Needed: 2,000 a year of a threaded seat for the drain plug of a saw's coolant tank. It belongs on the outside of the tank's rear wall.
- The wall is 3 mm mild steel with a 14 mm hole, centred 22 mm above the tank's underside.
- At its foot the wall bends into the floor. It is flat from 6 mm above the underside.
- The plug has a G1/4 thread 8 mm long under an 18 mm collar, and seals on a flat face under that collar.
- It is tightened with a hexagon key, up to 20 N m, and taken out at each change of coolant.
- The tank holds water-based coolant less than 100 mm deep, so the pressure is below 0.01 bar.
- The joint to the wall must stay tight for the life of the machine.

The wall is too thin to hold the plug: 3 mm gives barely more than two turns of G1/4. A boss 12 mm long takes the whole 8 mm thread, six turns, with room beyond its end.

The diameter lies between two limits. The plug's collar needs a flat face of 18 mm, and the weld needs flat wall all round. Bar of 25.4 mm reaches down to 9.3 mm above the underside, which leaves about 3 mm of flat wall above the bend. It also leaves 6 mm of metal round the thread.

Tightening puts 20,000 / 12.7 = 1,575 N on a weld 80 mm long, about 20 N for each millimetre. S235 is chosen because it welds soundly; free-cutting steel tends to crack.

The blank is faced and parted off on a lathe. It is drilled and tapped after welding, so heat cannot distort the thread.

CAD program (FreeCAD, mm):

```python
"""Drain boss. Origin on the wall's outer face, on the axis of its hole; z points out of the tank."""

import FreeCAD as App
import Part
from FreeCAD import Vector

G14 = 13.16


def make_ring(bore, d, h):
    ring = Part.makeCylinder(d / 2, h)
    return ring.cut(Part.makeCylinder(bore / 2, h))


DRAIN_BOSS_D = 25.4
DRAIN_BOSS_L = 12

result = make_ring(G14, DRAIN_BOSS_D, DRAIN_BOSS_L)
Part.show(result)
```
